Inside a powered prosthetic knee, this shaft carries the motor's magnet ring and turns the input of a strain wave reducer. Positions are in millimetres from the outer face of the reducer's hub.

- 0 to 11.1: reducer hub, 8 mm bore, with a keyway for a 2 × 2 × 8 key. It is clamped from its outer face.
- 11.1 to 13: a spacer.
- 13 to 18 and 41.5 to 46.5: ball bearings 8 × 16 × 5, inner rings 10.6 mm outside. The first takes thrust both ways, up to 132 N.
- 18 to 20.9: a bearing retainer and its screws, 13.6 mm bore.
- 24 to 42: magnet ring, 26 mm bore, to be bonded.
- 47.9: outer face of an encoder magnet, 6 mm across and 2.5 mm thick, read by a chip beyond it. Its field must not be drawn off.
- Torque 0.83 N m, up to 5,900 rpm.
- Ten a year.

The encoder's field rules out a magnetic steel round the magnet, so I turn the shaft from stainless 303.

It runs from 0.3 to 47.9 mm. Starting 0.3 mm inside the hub's face lets a washer and an M4 end screw clamp hub, spacer and first bearing against a 10.4 mm shoulder. That shoulder stays under the 10.6 mm inner ring, clear of the seal. The first journal is 7.99 mm, so these parts slide on; the second is 8.008 mm, and its bearing is pressed.

The magnet ring sits on a 25.96 mm drum, which leaves 0.04 mm for adhesive. A 29 mm flange sets its place and starts at 22 mm, past the retainer's screws.

The key seat is 1.2 mm deep and leaves 0.8 mm over the M4 thread. The key's force is only 0.83 / 0.004 = 210 N. The far end is bored 6.05 × 2.5 mm for the magnet.

The model, in build123d:

```python
"""Rotor shaft. The outer face of the reducer's hub is at z = -6.5, so a position in the brief is z + 6.5."""

from build123d import *

METRIC = {2: (0.4, 1.6, 2.4), 2.5: (0.45, 2.05, 2.9), 3: (0.5, 2.5, 3.4), 4: (0.7, 3.3, 4.5), 5: (0.8, 4.2, 5.5), 6: (1, 5, 6.6), 8: (1.25, 6.8, 9), 10: (1.5, 8.5, 11)}
SPLINE_Z = -6.5
ROTOR_BEARING, ROTOR_BEARING_Z, ROTOR_PRESS = (8, 16, 5), (6.5, 35), 0.008  # the second journal is 8.008 mm, within k6
STACK_Z = 19.5
ROTOR_BORE = 26
ROTOR_OVER = 2
SHAFT_END, SHAFT_SHOULDER_D, END_TAP = 41.4, 10.4, 8
KEY, KEY_DEPTH, KEY_Z = (2, 8), 1.2, -0.5
MAGNET = (6, 2.5)
SHAFT_START = SPLINE_Z + 0.3
DOWN = (Align.CENTER, Align.CENTER, Align.MAX)


def half_section(*corners):
    """The sketch of a turned piece. A corner is (diameter, z), then its chamfer (its radius, if negative), then the radius of the arc that leads to it."""
    points = [(c[0] / 2, c[1]) for c in corners]
    with BuildSketch(Plane.XZ) as sketch:
        with BuildLine():
            for k, corner in enumerate(corners):
                if len(corner) > 3:
                    RadiusArc(points[k - 1], points[k], corner[3])
                else:
                    Line(points[k - 1], points[k])
        make_face()
        for point, corner in zip(points, corners):
            if len(corner) > 2 and corner[2]:
                (chamfer if corner[2] > 0 else fillet)(sketch.vertices().sort_by_distance(point)[0], abs(corner[2]))
    return sketch.sketch


def hole(d, depth):
    Cylinder(d / 2, depth, align=DOWN, mode=Mode.SUBTRACT)


def drilled_depth(d, depth):
    return depth + 1.6 * METRIC[d][0]


def tapped(d, depth):
    """A blind thread, with the drilled hole under it."""
    hole(d, depth)
    hole(METRIC[d][1], drilled_depth(d, depth))


def rotor_shaft_section():
    """The end screw clamps the first bearing, which slides on; the second is pressed on."""
    journal, tight, first, second = ROTOR_BEARING[0] - 0.01, ROTOR_BEARING[0] + ROTOR_PRESS, ROTOR_BEARING_Z[0] + ROTOR_BEARING[2], ROTOR_BEARING_Z[1]
    seat, rotor = ROTOR_BORE - 0.04, STACK_Z - ROTOR_OVER
    return half_section((0, SHAFT_START), (journal, SHAFT_START, 0.4), (journal, first), (SHAFT_SHOULDER_D, first), (SHAFT_SHOULDER_D, rotor - 2), (ROTOR_BORE + 3, rotor - 2, 0.3),
                        (ROTOR_BORE + 3, rotor), (seat, rotor), (seat, second - 0.6, 0.6), (SHAFT_SHOULDER_D, second - 0.6), (SHAFT_SHOULDER_D, second), (tight, second),
                        (tight, SHAFT_END, 0.3), (0, SHAFT_END))


def key_seat():
    return Pos(ROTOR_BEARING[0] / 2 - KEY_DEPTH, 0, KEY_Z) * Rot(0, 90, 0)


with BuildPart() as shaft:
    revolve(rotor_shaft_section(), Axis.Z)
    with Locations(Pos(0, 0, SHAFT_START) * Rot(180, 0, 0)):
        tapped(4, END_TAP)
    with Locations((0, 0, SHAFT_END)):
        hole(MAGNET[0] + 0.05, MAGNET[1])
    with BuildSketch(Plane(key_seat())):
        SlotOverall(KEY[1], KEY[0])
    extrude(amount=KEY[0], mode=Mode.SUBTRACT)

result = shaft.part
```
